A mini servo lies against the underside of a plate in a walking robot, and its motor end needs a support. Take as datum the line where the servo's end face meets the plate, level with an M3 screw that comes down through the plate 6 mm out from that face. The servo is 13 mm deep below the plate. Its lug has a 2.4 mm hole 3 mm out and 6.5 mm down, and the lug's rear face is 7 mm to one side of the M3 screw; a 2.2 mm tapping screw enters from the lug's side. A leg's wire swings 11.5 mm out from the end face. The lug loads its screw with less than 4.5 N up or down in walking. When a caught leg stalls the servo, its 0.41 N m over the 36 mm between the holes of its two lugs makes that 11.4 N. There is no room to hold a nut once the servos are in. Thirty are needed each year.

Three faces have to be met: plate, servo end and lug. One blank of 1 mm brass does it with two folds, cut on the laser and then drilled.

The foot is 10 mm wide and 10.5 mm long, so it ends 1 mm short of the leg's wire. Its 4.2 mm hole takes a pressed-in M3 clinch nut, and the screw can then be driven from above alone. The upright runs down to the lower edge of the servo's end and has an open slot, 3 mm wide, at its free edge.

The ear folds down from the foot's side, with its face on the lug and a 1.7 mm pilot for the tapping screw. Its root starts 2.5 mm out, clear of the upright's bend, which ends at 2 mm. That root is 5.5 mm wide. Even with the whole 6.5 mm from ear to M3 screw as the lever, it sees 4.5 N × 6.5 mm / 0.92 mm³ = 32 MPa in walking, little for brass. With the servo stalled it sees 11.4 N × 6.5 mm / 0.92 mm³ = 81 MPa, so the sheet is to be half-hard, which yields at about 300 MPa, and not soft.

The model, in CadQuery:

```python
"""Outer bracket. x = 0 is the face on the servo's end, z = 0 the face on the plate; the ear is on the -y side."""

import cadquery as cq

CLINCH_HOLE = 4.2
TAPPING_PILOT = 1.7
SERVO_L = 30
SERVO_W = 13
LUG_HOLES = 36
BRACKET_T, BRACKET_W, BRACKET_BEND, FOOT_L, FOOT_HOLE, FOOT_CORNER = 1, 10, 1, 10.5, 6, 2
UPRIGHT_SLOT_W, UPRIGHT_SLOT_L = 3, 4
EAR_START, EAR_ROOT, EAR_END, EAR_TOP, EAR_H, EAR_CORNER = 0.2, 2.5, 8, 3, 9.5, 1
EAR_Y = -BRACKET_W / 2 - BRACKET_BEND - BRACKET_T
EAR_HOLE = ((LUG_HOLES - SERVO_L) / 2, EAR_Y, -SERVO_W / 2)

bend = BRACKET_BEND + BRACKET_T  # outside radius
bracket = (
    cq.Workplane("XZ")
    .moveTo(0, -SERVO_W)
    .lineTo(0, -bend)
    .tangentArcPoint((bend, 0), relative=False)
    .lineTo(FOOT_L, 0)
    .lineTo(FOOT_L, -BRACKET_T)
    .lineTo(bend, -BRACKET_T)
    .tangentArcPoint((BRACKET_T, -bend), relative=False)
    .lineTo(BRACKET_T, -SERVO_W)
    .close()
    .extrude(BRACKET_W / 2, both=True)
    .edges("|Z and >X")
    .fillet(FOOT_CORNER)
)
slot = (
    cq.Workplane("YZ", origin=(0, 0, -SERVO_W))
    .slot2D(2 * UPRIGHT_SLOT_L, UPRIGHT_SLOT_W, 90)
    .extrude(BRACKET_T)
)
bracket = bracket.cut(slot)

# the ear, folded down from the foot's edge
ear_root = (
    cq.Workplane("YZ")
    .workplane(offset=EAR_ROOT)
    .moveTo(0, 0)
    .lineTo(EAR_Y + bend, 0)
    .tangentArcPoint((EAR_Y, -bend), relative=False)
    .lineTo(EAR_Y, -EAR_TOP - EAR_CORNER)
    .lineTo(EAR_Y + BRACKET_T, -EAR_TOP - EAR_CORNER)
    .lineTo(EAR_Y + BRACKET_T, -bend)
    .tangentArcPoint((EAR_Y + bend, -BRACKET_T), relative=False)
    .lineTo(0, -BRACKET_T)
    .close()
    .extrude(EAR_END - EAR_ROOT)
)
ear = (
    cq.Workplane("XY")
    .box(EAR_END - EAR_START, BRACKET_T, EAR_H - EAR_TOP, centered=False)
    .edges("|Y")
    .fillet(EAR_CORNER)
    .translate((EAR_START, EAR_Y, -EAR_H))
)
bracket = bracket.union(ear_root).union(ear)

# a hole for the clinch nut, and a pilot for the lug's tapping screw
clinch_hole = cq.Workplane("XY", origin=(FOOT_HOLE, 0, 0)).circle(CLINCH_HOLE / 2).extrude(-BRACKET_T)
pilot = cq.Workplane("XZ", origin=EAR_HOLE).circle(TAPPING_PILOT / 2).extrude(-BRACKET_T)

result = bracket.cut(clinch_hole).cut(pilot)
```
